On each driven axle of a transport robot, the wheel hub must be held at a fixed distance from the bearing beside it. We need 240 of these distance pieces a year.

Datum: the outer face of the 6204 bearing. The hub's bearing face lies 7.5 mm from it. The axle between them is 19.98 mm across. The bearing's inner ring is 28.6 mm across at its face, and nothing may touch the bearing beyond 29.2 mm. An M8 screw in the axle's end draws hub, distance piece and inner ring together with up to 15 kN. Everything turns together at 119 rpm, indoors, with some floor dust.

The clamping force passes through this piece, and its length sets the wheel's position. It is a plain ring turned from free-cutting steel bar, faced to 7.5 mm and zinc plated against rust.

The outside is 28 mm. That covers almost the whole face of the inner ring and stays 0.6 mm a side inside the limit of 29.2 mm. The bore is 20.1 mm, so it slides over the axle without locating anything; the faces do the work.

Edges are broken by 0.3 mm. The remaining face runs from 20.7 to 27.4 mm. The bearing's inner ring is rounded by at least 1 mm at its bore, so the two touch only from about 22 mm out. That leaves 210 mm², on which 15 kN press with 72 MPa. That is low enough for soft steel, and no hardening is needed.

CAD program (build123d, mm):

```python
"""Spacer ring."""

from build123d import *

TRACK = 362
DISC_GAP = 73
HUB_PILOT_L = 6
HUB_CUP_L = 39
HUB_L = DISC_GAP + 2 * HUB_PILOT_L
GEARBOX_X = 32
GEARBOX_CUBE = 60
HOUSING_X = GEARBOX_X + GEARBOX_CUBE / 2
HOUSING_L = 113
CIRCLIP_T = 1.75
CIRCLIP_LAND = 3.25
BEARING_END = HOUSING_X + HOUSING_L - CIRCLIP_LAND - CIRCLIP_T
BEARING_BORE = 20
COLLAR_D = 26
SPACER_L = TRACK / 2 - HUB_L / 2 + HUB_CUP_L - BEARING_END
EDGE = 0.3
UP = (Align.CENTER, Align.CENTER, Align.MIN)
SPACER_D, SPACER_BORE = COLLAR_D + 2, BEARING_BORE + 0.1
outside = SPACER_D
bore = SPACER_BORE
length = SPACER_L
edge = EDGE

with BuildPart() as body:
    Cylinder(outside / 2, length, align=UP)
    Cylinder(bore / 2, length, align=UP, mode=Mode.SUBTRACT)
    if edge:
        chamfer(body.edges().filter_by(GeomType.CIRCLE), edge)

result = body.part
```
